One M10 cap screw in the end of a 25 mm shaft keeps a robot's wheel from sliding off, and this part passes its force to the wheel's aluminium hub. With the hub's seat as datum, the shaft ends 1 mm below it, the seat lies at the bottom of a round recess 37 mm across and 23 mm deep, and the screw's head, 16 mm across and 10 mm high, must stay inside that recess. The hub's keyway, 8 mm wide, cuts through the seat as far as 15.8 mm from the axis. Keys carry the torque, so the screw is tightened to no more than 5 kN and locked; side forces on the wheel stay well below that. Spray and wash water reach it, and 120 are used a year.

The part has to bridge the shaft's end and press on the hub alone. At 35 mm outside it drops into the 37 mm recess with 1 mm all round and bears on the ring between 25 and 35 mm, 471 mm², less 28 mm² for the keyway. That leaves 443 mm², so 5 kN presses on the aluminium with 11 MPa.

Between head and seat it bends like a dished plate. Across a diameter, 5 kN gives roughly 13 N·m on a section of 24 × 5 mm, about 130 MPa, which 304 takes. A much tighter screw would dish it, so the limit matters.

The bore is 11 mm for the M10 screw. With the head on top it stands 15 mm high in a recess of 23 mm. It is turned from stainless bar, parted off and faced, with 0.5 mm chamfers on one face, then tumbled.

CAD program (CadQuery, mm):

```python
"""End washer."""

import cadquery as cq

CLEAR = {3: 3.4, 4: 4.5, 5: 5.5, 6: 6.6, 8: 9, 10: 11}
END_WASHER_D, END_WASHER_T = 35, 5


def ring_section(bore, outside, length, edge=0.5):
    a, b = bore / 2, outside / 2
    return [(a, 0), (b, 0), (b, length - edge), (b - edge, length), (a + edge, length), (a, length - edge)]


bore = CLEAR[10]
outside = END_WASHER_D
length = END_WASHER_T

result = (
    cq.Workplane("XZ")
    .polyline(ring_section(bore, outside, length))
    .close()
    .revolve(360, (0, 0), (0, 1))
)
```
